At the end of its out-stroke, a piston pushing 2 kg at 200 mm/s has to be caught without a metal knock. Air at 8 bar keeps pushing with 57 N meanwhile.

Take the housing's shoulder as datum. The shoulder reaches inward to 8 mm diameter. The bore is 10 mm, with a groove 10.5 mm across over the first 1.1 mm. The piston's flat flange, 9.5 mm across, must come to rest 2 mm from the shoulder. A return spring, up to 7.4 mm across, works through the middle and has 1.5 mm of travel left before it goes solid.

The part is pushed down the bore from the far end and must then stay there by itself. Air must not be trapped across the stop face. -20 to 80 °C, greasy, 10 million strokes, 20,000 pieces a year, mould without slides.

The blow is ½ × 2 × 0.2² = 0.04 J, and the air adds 57 N × 0.4 mm = 0.023 J if the ring gives 0.4 mm. That is a mean force of about 160 N. I estimate a peak near 365 N, to be tested. The 0.4 mm is a fifth of the ring's length and well inside the spring's spare 1.5 mm.

The material is a firm TPU, 92 Shore A, injection moulded. The ring is 9.9 mm outside, 8.2 mm inside and 2 mm long. The hole clears the spring, and the flange lands on the ring from 8.2 to 9.5 mm.

The first 1 mm swells to a bead of 10.4 mm, which squeezes through the 10 mm bore and snaps into the groove. No glue is needed. The gate's scar lies on this bead, hidden in the groove.

Four notches, 1 mm wide and 0.3 mm deep, let air cross the stop face.

The part in FreeCAD (millimetres):

```python
"""Front cushion. The face on the body's shoulder at z = 0."""

import FreeCAD as App
import Part
from FreeCAD import Vector

CUSHION_D, CUSHION_ID, CUSHION_L, CUSHION_BREAK = 9.9, 8.2, 2, 0.1
BEAD_D, BEAD_L = 10.4, 1
NOTCHES, NOTCH_W, NOTCH_DEPTH = 4, 1, 0.3  # they let the air across the stop face


def circle_at(part, z, d):
    """The round edge of that diameter at that height."""
    return [e for e in part.Edges if isinstance(e.Curve, Part.Circle)
            and abs(e.Curve.Center.z - z) < 1e-4 and abs(2 * e.Curve.Radius - d) < 1e-4]


cushion = Part.makeCylinder(CUSHION_D / 2, CUSHION_L)
cushion = cushion.fuse(Part.makeCylinder(BEAD_D / 2, BEAD_L))
cushion = cushion.cut(Part.makeCylinder(CUSHION_ID / 2, CUSHION_L + 2, Vector(0, 0, -1))).removeSplitter()
cushion = cushion.makeChamfer(CUSHION_BREAK, circle_at(cushion, CUSHION_L, CUSHION_D))

# The first notch is cut on +x, over the seam of the round faces; the whole is then turned by half a pitch
notch = Part.makeBox(CUSHION_D / 2, NOTCH_W, NOTCH_DEPTH,
                     Vector(CUSHION_D / 4, -NOTCH_W / 2, CUSHION_L - NOTCH_DEPTH))
for i in range(NOTCHES):
    cushion = cushion.cut(notch.rotated(Vector(0, 0, 0), Vector(0, 0, 1), i * 360 / NOTCHES))

result = cushion.rotated(Vector(0, 0, 0), Vector(0, 0, 1), 180 / NOTCHES)
Part.show(result)
```
